Crews reach a drone's camera through an opening in its upper skin, often several times a day and with gloves on. This part closes it. Datum: middle of the opening's front edge.

- Opening: 172 mm wide, 233 mm long, corner radii 14 mm, in a skin 1.1 mm thick.
- The skin is domed: the sides lie about 11 mm below the middle at the front and 15 mm at the rear (surface file supplied).
- A frame under the skin offers a seat 10 mm wide, 14 mm at the rear, with a soft seal.
- Frame magnets, 8 x 3 mm: 20 mm each side, 13.5 mm aft, faces 5.5 mm below the skin's underside, each at the bottom of an open recess 13 mm across.
- Under the rear edge the frame has a pocket 24.6 mm wide, reaching 6.5 mm aft of the edge, 8 mm ahead of it and 7.5 mm below the skin's outer face.
- A separate knob has a 5 mm stem and a 9 mm collar.
- Air suction: about 250 Pa, 10 N in all.
- Opens without tools; sun and drizzle.
- Make 150 a year.

Suction and the seal both try to bow a thin domed panel, so stiffness decides the shape. The skin is 1.1 mm thick, flush with its surroundings, with a 0.5 mm gap all round. Beneath it runs a closed rim, 1.6 mm thick and 14 mm deep, just inside the seat. Three cross ribs stiffen the middle. Printing in PA12 makes panel, rim and fittings one piece; it is then painted.

At the rear a lip 24 mm wide and 2 mm thick reaches 4.5 mm under the skin. The hatch goes in lip first and swings down, so only the front needs holding. Two cups there carry magnets that meet the frame's face to face. The rim starts 27 mm behind the front edge to pass behind them.

The knob sits near the middle of the length, in a 14 mm boss with a 9.4 mm recess for its collar. A 110 mm rib under it spreads the pull.

CAD program (CadQuery, mm):

```python
"""Camera hatch, in the drone's axes: x right, y toward the nose, z up. The middle of the opening's front edge lies at x = 0, y = -105, about z = 78."""

import math
import cadquery as cq

BODY_WALL = 1.1
ROOT_X = 227
LEAD_Y, LEAD_Z = 49, 2
TRAIL_Y = -700
HINGE_Y = -583
REFLEX = 2.5  # slope of the flat upper face ahead of the trailing edge
FOIL_AT = (0, 0.002, 0.035, 0.11, 0.22, 0.36, 0.54, 0.72, 0.88, 1, 1.1)  # control stations, from the leading edge (0) to the hinge (1)
FOIL_Z = (2, 10, 25, 39, 47, 48, 40, 24)  # control heights; those further aft lie on the flat face
BODY_ROWS = ((402, -58, -58, -58, 0), (400, -48, -70, -58, 0), (362, -28, -90, -52, 0), (270, 15, -102, -37, 0), (150, 53, -102, -19, 0), (10, 73, -102, -6, 0),
             (-150, 81, -102, 0, 0), (-310, 78, -102, 0, 0), (-450, 72, -102, 0, 0.03), (-555, 68, -78, 0, 0.12), (-630, 65, -57, 0, 0.26), (-676, 64, -43, 0, 0.38),
             (-700, 64, -36, 0, 0.46), (-722, 65, -29, 0, 0.54), (-762, 68, -17, 0, 0.71), (-810, 74, -4, 0, 0.93), (-850, 77, 3, 0, 1), (-880, 77, 3, 0, 1))
CHINE = ((-682, 0), (-700, 0), (-718, 1), (-760, 11), (-810, 30), (-850, 40), (-880, 40))  # y and z of the seam of the shells along the tail
NOSE_PLAN = (1, 1, 0.92, 0.67, 0.36, 0.13, 0.045, 0)  # how far each control column reaches toward the nose
WIDE_X, ROUND_X = (0, 50, 94, 122, 138, 160, 195, ROOT_X), (0, 19, 34, 38, 43, 50, 110, ROOT_X)
WIDE_RISE = (1, 0.95, 0.7, 0.34, 0.1, 0, 0, 0)
ROUND_RISE = (1.04, 0.91, 0.46, 0, 0, 0, 0, 0)
NOSE_DRAFT = 0.99
CAMERA_HATCH = ((86, -105, 14), (86, -338, 14))
HATCH_GAP, LEDGE = 0.5, 10
REAR_LEDGE = 14
LIP_W, LIP_T, LIP_REACH, LIP_ROOT, LIP_PLAY = 24, 2, 4.5, 6, 0.3  # each hatch hooks under the skin behind it
RIM_T, RIM_H, RIM_IN, RIM_FRONT, RIM_R = 1.6, 14, 1, 27, 26  # a rim inside the ledge and behind the magnets keeps a hatch flat under the suction of flight
MAGNET_X, MAGNET_IN, MAGNET_DROP, MAGNET_T = 20, 13.5, 5.5, 3  # at the front of each hatch, far from the drone's compass, which stands on the skin behind this one
KNOB_Y = -232


def mix(a, b, share):
    return a + (b - a) * share


def tan(degrees):
    return math.tan(math.radians(degrees))


def faired(cage):
    """Points on the smooth curve (a cubic B-spline) that a row of control points spans."""
    p = [cage[0] * 2 - cage[1], *cage, cage[-1] * 2 - cage[-2]]
    return [(a * (1 - t) ** 3 + b * (3 * t**3 - 6 * t * t + 4) + c * (3 * t + 3 * t * t - 3 * t**3 + 1) + d * t**3) / 6
            for a, b, c, d in zip(p, p[1:], p[2:], p[3:]) for t in (0, 1 / 3, 2 / 3)] + [cage[-1]]


def curve(points):
    return cq.Edge.makeSpline(points, parameters=list(range(len(points))))


def closed(a, b):
    """A closed wire: a curve through each run of points, and straight lines from run to run."""
    return cq.Wire.assembleEdges([curve(a), cq.Edge.makeLine(a[-1], b[0]), curve(b), cq.Edge.makeLine(b[-1], a[0])])


def foil_cage():
    """Control points (y, z) of the inner face of the upper skin, at the root."""
    ys = [mix(LEAD_Y, HINGE_Y, share) for share in FOIL_AT]
    zs = FOIL_Z + tuple((y - TRAIL_Y) * tan(REFLEX) for y in ys[len(FOIL_Z):])
    return list(zip(ys, zs))


def hull_net():
    """Lines from nose to tail on the inner face of the upper shell, from the left seam to the right."""
    edge = foil_cage() + [(y, z + max(y - TRAIL_Y, 0) * tan(REFLEX)) for y, z in CHINE]
    rows = []
    for k, ((y, top, _, middle, share), (edge_y, edge_z)) in enumerate(zip(BODY_ROWS, edge)):
        droop = middle - LEAD_Z if middle else 0
        hump = top - edge_z
        half = []
        for wide, narrow, reach, rise, round_rise in zip(WIDE_X, ROUND_X, NOSE_PLAN, WIDE_RISE, ROUND_RISE):
            x, rise = mix(wide, narrow, share) * (NOSE_DRAFT if k == 1 and reach else 1), mix(rise, round_rise, share)
            z = droop * reach + (hump - droop) * rise if k < 3 else mix(droop * reach, hump, rise)
            half.append(cq.Vector(x, mix(edge_y, y, reach), edge_z + z))
        rows.append(faired([cq.Vector(-p.x, p.y, p.z) for p in half[:0:-1]] + half))
    return [faired(column) for column in zip(*rows)]


NOSE_SLOPE = (BODY_ROWS[0][1] - LEAD_Z) / (BODY_ROWS[0][0] - LEAD_Y)  # of the plane in which the shells meet round the nose
net = hull_net()


def hull_lines(out):
    """The same lines, `out` outside that face."""
    lines = []
    for j, line in enumerate(net):
        left, right, moved = net[max(j - 1, 0)], net[min(j + 1, len(net) - 1)], []
        for k, p in enumerate(line):
            along = line[min(k + 1, len(line) - 1)] - line[k - 1] if k else cq.Vector(0, 0, 1)
            n = along.cross(right[k] - left[k]).normalized()
            if j in (0, len(net) - 1):
                n = cq.Vector(0, n.y, n.z) / (1 - n.x**2)
            moved.append(p + (n if k else cq.Vector(n.x, n.y, n.y * NOSE_SLOPE)) * out)
        lines.append(moved)
    return lines


def hull_layer(inner, outer):
    """The layer between two offsets of the shell's inner face."""
    sections = [closed(a, b[::-1]) for a, b in zip(hull_lines(inner), hull_lines(outer))]
    return cq.Workplane(obj=cq.Solid.makeLoft(sections))


def hatch_prism(x, front, rear, front_r, rear_r):
    """A tall prism over a hatch's outline, with rounded corners."""
    return (
        cq.Workplane("XY", origin=(0, (front + rear) / 2, 0))
        .box(2 * x, front - rear, 300)
        .edges("|Z and >Y").fillet(front_r)
        .edges("|Z and <Y").fillet(rear_r)
    )


def block(width, y0, y1):
    return cq.Workplane("XY", origin=(0, (y0 + y1) / 2, 0)).box(width, y1 - y0, 300)


def post(d, x, y, z0, z1):
    return cq.Workplane("XY", origin=(x, y, z0)).circle(d / 2).extrude(z1 - z0)


skin = hull_layer(0, BODY_WALL)
cap = hull_layer(BODY_WALL / 2, BODY_WALL / 2 + 1)


def hull_z(x, y):
    """The height of the shell's inner face."""
    line = cq.Edge.makeLine(cq.Vector(x, y, 0), cq.Vector(x, y, 150))
    return min(v.Z for v in line.intersect(skin.val()).Vertices())


def up_to_hull(shape):
    """A boss or rib, ended within the skin."""
    return shape.cut(cap).solids("<Z")


(half_w, front, corner_r), (_, rear, _) = CAMERA_HATCH

# A hatch's skin, the cross ribs under it, and the lip at its rear
panel = skin.intersect(
    hatch_prism(half_w - HATCH_GAP, front - HATCH_GAP, rear + HATCH_GAP, corner_r - HATCH_GAP, corner_r - HATCH_GAP)
)
ribs = (
    cq.Workplane("XY")
    .pushPoints([(0, mix(front, rear, share)) for share in (0.25, 0.47, 0.75)])
    .box(120, 1.6, 300)
    .intersect(hull_layer(-3.5, BODY_WALL / 2))
)
lip = hull_layer(-LIP_PLAY - LIP_T, -LIP_PLAY).intersect(block(LIP_W, rear - LIP_REACH, rear + LIP_ROOT))
root = hull_layer(-LIP_T / 2, BODY_WALL / 2).intersect(block(LIP_W - 1, rear + 2 * HATCH_GAP, rear + LIP_ROOT - 0.5))

side_in, rear_in = LEDGE + RIM_IN, REAR_LEDGE + RIM_IN
ring = hatch_prism(half_w - side_in, front - RIM_FRONT, rear + rear_in, RIM_R, corner_r - side_in).cut(
    hatch_prism(half_w - side_in - RIM_T, front - RIM_FRONT - RIM_T, rear + rear_in + RIM_T,
                RIM_R - RIM_T, max(corner_r - side_in - RIM_T, 2))
)
rim = up_to_hull(ring.cut(hull_layer(-1, 0)).solids(">Z").translate((0, 0, -RIM_H)))

cover = panel.union(ribs).union(root).union(lip).union(rim)

magnet_y = front - MAGNET_IN
magnet_z = round(hull_z(MAGNET_X, magnet_y) - MAGNET_DROP, 1)
for x in (MAGNET_X, -MAGNET_X):
    cover = cover.union(up_to_hull(post(10.8, x, magnet_y, magnet_z, 120)))
    cover = cover.cut(post(8.2, x, magnet_y, magnet_z - 1, magnet_z + MAGNET_T))

knob_z = round(hull_z(0, KNOB_Y + 6) + BODY_WALL - 0.5, 1)
spreader = hull_layer(-4, BODY_WALL / 3).intersect(block(3, KNOB_Y - 55, KNOB_Y + 55))  # spreads a pull on the knob
cover = (
    cover.union(up_to_hull(post(14, 0, KNOB_Y, knob_z - 6, 120)))
    .union(spreader)
    .cut(post(9.4, 0, KNOB_Y, knob_z, 120))
    .cut(post(5.2, 0, KNOB_Y, knob_z - 8, knob_z + 1))
)

result = cover
```
